Turning this shell tightens the armour clamp of a cable gland; its rear end carries the nut that squeezes the outer seal. Datum: rear end of the front shell, positions rearward, clamp closed without armour.

- Front shell: external M43 x 1.5, reaching 15.9 mm forward of the datum, last 1 mm chamfered.
- Clamping ring: 41.12 mm h7, from 0.5 to 5.0 mm. Armour holds it, and this shell, up to 4 mm further back. About five turns must remain engaged.
- The ring swells under load and must find support before it yields, at about 0.32% stretch.
- Thrust 6 kN, from 50 Nm.
- Outer sheath up to 37 mm passes through.
- Outer seal: front face slopes 40° from square, from 37.5 mm across at 16.1 mm to 40.5 mm.
- Nut: internal M43 x 1.5, mouth 44 mm across at 9.6 mm when open; it must stop after 4.25 mm.
- 46 mm spanner, 55 mm across at most, outdoors in salt air.
- 5,000 a year.

Two threads, a close pocket and a hexagon on one axis make this a turned piece. I use hollow brass bar, two chuckings, milled flats and nickel plate.

The front thread is 10.2 mm long. With the ring 4 mm back, 7.4 mm of full thread still engages, or 4.9 turns. A relief of 43.1 mm behind it gives the threading tool room.

The ring's pocket is 41.2 H7. The 0.08 mm clearance closes at 0.2% stretch, or 0.32% at the loosest fit, and then the 2.15 mm wall round the pocket takes the hoop load. A ledge narrowing to 37.5 pushes the ring and still passes the sheath.

Behind the 45.5 mm barrel a 45° chamfer leads down to the rear M43 thread and stops the nut's mouth. The rear bore flares at 40° to 40.5, matching the seal's face. That leaves a rim only 0.25 mm wide beside the thread's chamfer, which needs care in deburring. Corners are turned to 50 mm.

CAD program (OpenSCAD, mm):

```openscad
// Middle body: the shell in the brief. z = 0 is its front end, 12.4 mm forward of the brief's datum; z runs rearward.

$fn = 180;

PITCH = 1.5;
BODY_THREAD = 43;  // M43 x 1.5 between the shells
THREAD_CHAMFER = 1;
RELIEF_D = 43.1;  // room behind each inside thread
EDGE = 0.3;
FUNNEL_ANGLE = 40;  // faces that drive the outer seal onto the cable and off the turning nut's bore
ENTRY_L = 15;
ENTRY_HEX_L = 6.5;
COLLAR_L = 4;
STOP_L = 1.2;
FLATS = 46;
CORNERS = 50;
HEX_L = 8;
HEX_ANGLE = 30;
BARREL_D = 45.5;
BARREL_END = 17;
GAP = 5;  // in front of this shell and of the nut, as supplied
MIDDLE_THREAD_L = 10.2;
POCKET_Z = 12.7;
LEDGE_Z = 17.4;
POCKET_D = 41.2;
SEAL_ROOM_END = 18.2;
REAR_BORE = 37.5;  // nut, middle body and clamping ring all slide over the outer sheath
FUNNEL_D = 40.5;
OUTER_SEAL_L = 11;
NIP = 0.3;  // squeeze as supplied
THRUST_WEB = 1;
eps = 0.01;

// Length along the axis of a sloping face between two diameters.
function rise(small, large, angle) = (large - small) / 2 * tan(angle);

THREAD_CORE = BODY_THREAD - PITCH;
THREAD_TIP = BODY_THREAD - 2 * THREAD_CHAMFER;
FUNNEL_L = rise(REAR_BORE, FUNNEL_D, FUNNEL_ANGLE);
THRUST_FUNNEL_L = rise(REAR_BORE, THREAD_CORE, FUNNEL_ANGLE);
THRUST_L = THRUST_FUNNEL_L + THRUST_WEB;
SHOULDER_X = ENTRY_L + STOP_L;
ENTRY_HEX_END = SHOULDER_X + ENTRY_HEX_L;
COLLAR_END = ENTRY_HEX_END + COLLAR_L;
MIDDLE_X = COLLAR_END + GAP;
NUT_X = MIDDLE_X + BARREL_END + GAP;
THRUST_X = NUT_X + SEAL_ROOM_END - THRUST_L;
OUTER_SEAL_X = THRUST_X + THRUST_FUNNEL_L + NIP - OUTER_SEAL_L;
MIDDLE_L = OUTER_SEAL_X + FUNNEL_L - MIDDLE_X;

// The band that carries the flats: chamfered in front, square behind.
function hexagon_band(flats, corners, start, end, angle) = [
    [flats - EDGE, start],
    [corners, start + rise(flats - EDGE, corners, angle)],
    [corners, end]
];

// From a barrel's chamfered end along the M43 thread to its tip.
function male_thread(barrel, end, tip) = [
    [barrel, end],
    [BODY_THREAD, end + (barrel - BODY_THREAD) / 2],
    [BODY_THREAD, tip - THREAD_CHAMFER],
    [THREAD_TIP, tip]
];

// Profiles as [diameter, z]
HEXAGON = concat(hexagon_band(FLATS, CORNERS, 0, HEX_L, HEX_ANGLE), [[BARREL_D, HEX_L]]);
MIDDLE_OUTSIDE = concat(HEXAGON, male_thread(BARREL_D, BARREL_END, MIDDLE_L));
MIDDLE_INSIDE = [
    [BODY_THREAD, 0],
    [BODY_THREAD, MIDDLE_THREAD_L],
    [RELIEF_D, MIDDLE_THREAD_L],
    [RELIEF_D, POCKET_Z],
    [THREAD_CORE, POCKET_Z],
    [POCKET_D, POCKET_Z + EDGE],
    [POCKET_D, LEDGE_Z],
    [REAR_BORE, LEDGE_Z],
    [REAR_BORE, MIDDLE_L - FUNNEL_L],
    [FUNNEL_D, MIDDLE_L]
];

module turned(outside, inside) {
    reversed = [for (i = [len(inside) - 1 : -1 : 0]) inside[i]];
    rotate_extrude()
        polygon([for (p = concat(outside, reversed)) [p[0] / 2, p[1]]]);
}

module hexagon_prism(flats, length) {
    translate([0, 0, -eps])
        linear_extrude(height = length + 2 * eps)
            circle(d = flats / cos(30), $fn = 6);
}

intersection() {
    turned(MIDDLE_OUTSIDE, MIDDLE_INSIDE);
    hexagon_prism(FLATS, MIDDLE_L);
}
```
